A rack turns this shaft through 93°, and the shaft carries a gripper finger on both ends. Distances along it are from its middle, the same both ways.

- Rack: module 0.8, 20°, pitch line 7.6 mm from the shaft's axis.
- Seal covers at 5 to 8 mm, each with an 11 × 1 O-ring that rubs on the shaft.
- Ball bearings 9 × 17 × 5 at 8 to 13 mm, to be pressed against a stop.
- Loose spacers, 9.1 mm bore, at 13 to 15.5 mm.
- Finger plates, 9 mm bore, at 15.5 to 22.5 mm, each driven by a 3 × 3 × 7 key whose top lies 5.7 mm from the axis.
- The shaft enters endwise through a Ø17 bore. A tooth must stand in line with the keys, to time the finger.
- Torque up to 2.6 N·m at the teeth, half leaving at each end.
- Number: 3,000 a year.

The pitch radius gives 2 × 7.6 / 0.8 = 19 teeth. They are hobbed into the shaft itself, so no joint has to carry 2.6 N·m between gear and shaft. C45 is turned, hobbed, hardened, and ground between centres.

The teeth are 9.6 mm wide, 0.2 mm short of each cover. Their tips are Ø16.5, to pass the Ø17 bore with 0.25 mm a side, and their ends are chamfered by 1 mm to find the rack.

From there the shaft steps down: Ø11 for the seal, which is also the bearing's stop, then Ø9.009 for the press fit, then Ø8.97, so that the bearing slides freely until it reaches its seat. A small relief lets the grinding wheel run out at the stop.

Both keyways lie in line with one tooth. They leave a core of about 7.2 mm, where 1.3 N·m gives some 18 MPa in torsion.

CAD program (CadQuery, mm):

```python
"""Pinion shaft."""

from math import acos, cos, degrees, radians, sin, sqrt, tan
import cadquery as cq

LEAD_IN = 0.3
DRILL_POINT = 140
MODULE, TEETH, PRESSURE_ANGLE, BACKLASH, GEAR_W = 0.8, 19, 20, 0.05, 9.6
TIP_R, TOOTH_LEAD_IN = 8.25, 1  # the tips are turned down to pass the bearing bore, and the tooth ends are chamfered to find the mesh
PITCH_R = MODULE * TEETH / 2
ROOT_R = PITCH_R - 1.25 * MODULE
BEARING_Y = 8
FINGER_Y = 45
PLATE_T = 7
SHAFT_END_D, CENTRE_HOLE_D, CENTRE_CONE_D = 8.97, 3, 3.4
JOURNAL_D, JOURNAL_END, SEAL_LAND_D = 9.009, 13.2, 11  # m5 bearing seats
RELIEF_W, RELIEF_DEPTH, CENTRE_HOLE_DEPTH = 1.1, 0.2, 5
KEY_W, KEYWAY_FLOOR = 3, 2.7
KEYWAY_L = PLATE_T  # the key reaches from the spacer to the shaft's end


def point_length(d):
    """Length of a drill's point."""
    return d / 2 / tan(radians(DRILL_POINT / 2))


def revolved(*points):
    """A round piece about Z, from its half section (radius, z)."""
    return cq.Workplane("XZ").polyline(points).close().revolve(360, (0, 0, 0), (0, 1, 0))


def centre_hole(d, cone_d, depth):
    """The room that a centre drill leaves, from z = 0 down."""
    cone_depth = (cone_d - d) / 2 / tan(radians(60 / 2))
    return revolved((0, 0), (cone_d / 2, 0), (d / 2, -cone_depth), (d / 2, -depth), (0, -depth - point_length(d)))


def pinion_section():
    """Involute teeth, one of them centred on +Y."""
    base_r = PITCH_R * cos(radians(PRESSURE_ANGLE))
    radii = [base_r + (TIP_R - base_r) * k / 5 for k in range(6)]

    def involute(r):
        return degrees(sqrt((r / base_r) ** 2 - 1) - acos(base_r / r))

    def polar(r, tooth, angle=0):
        a = radians(90 + 360 / TEETH * tooth + angle)
        return r * cos(a), r * sin(a)

    def flank(r, tooth, side):
        angle = 90 / TEETH - degrees(BACKLASH / 2 / PITCH_R) + involute(PITCH_R) - involute(max(r, base_r))
        return polar(r, tooth, side * angle)

    wheel = cq.Workplane("XY").moveTo(*flank(ROOT_R, 0, -1))
    for i in range(TEETH):
        wheel = (
            wheel.lineTo(*flank(base_r, i, -1))
            .spline([flank(r, i, -1) for r in radii[1:]], includeCurrent=True)
            .threePointArc(polar(TIP_R, i), flank(TIP_R, i, 1))
            .spline([flank(r, i, 1) for r in radii[-2::-1]], includeCurrent=True)
            .lineTo(*flank(ROOT_R, i, 1))
            .threePointArc(polar(ROOT_R, i + 0.5), flank(ROOT_R, i + 1, -1))
        )
    return wheel.close()


def shaft_profile():
    """(radius, z) of one half of the pinion shaft, from its end to the tooth tips."""
    end, journal, land = (d / 2 for d in (SHAFT_END_D, JOURNAL_D, SEAL_LAND_D))
    tip = FINGER_Y / 2
    return [(end - LEAD_IN, tip), (end, tip - LEAD_IN), (end, JOURNAL_END + LEAD_IN), (journal, JOURNAL_END),
            (journal, BEARING_Y), (land - LEAD_IN, BEARING_Y), (land, BEARING_Y - LEAD_IN), (land, GEAR_W / 2),
            (TIP_R - TOOTH_LEAD_IN, GEAR_W / 2), (TIP_R, GEAR_W / 2 - TOOTH_LEAD_IN)]


# The teeth stay where the turned blank is wider than their roots
blank = revolved((0, FINGER_Y / 2), *shaft_profile(), (TIP_R + TOOTH_LEAD_IN, GEAR_W / 2 - 2 * TOOTH_LEAD_IN),
                 (TIP_R + TOOTH_LEAD_IN, 0), (0, 0))
shaft = pinion_section().extrude(FINGER_Y / 2).intersect(blank)

# The grinding wheel runs out in a relief at the bearing's shoulder
relief_r = JOURNAL_D / 2 - RELIEF_DEPTH
shaft = shaft.cut(revolved((relief_r, BEARING_Y), (relief_r + TIP_R, BEARING_Y),
                           (relief_r + TIP_R, BEARING_Y + RELIEF_W), (relief_r, BEARING_Y + RELIEF_W)))

shaft = shaft.cut(centre_hole(CENTRE_HOLE_D, CENTRE_CONE_D, CENTRE_HOLE_DEPTH).translate((0, 0, FINGER_Y / 2)))

keyway = (
    cq.Workplane("XZ", origin=(0, KEYWAY_FLOOR, FINGER_Y / 2))
    .slot2D(2 * KEYWAY_L + KEY_W, KEY_W, 90)
    .extrude(-KEY_W)
)
shaft = shaft.cut(keyway).mirror("XY", union=True)

result = shaft
```
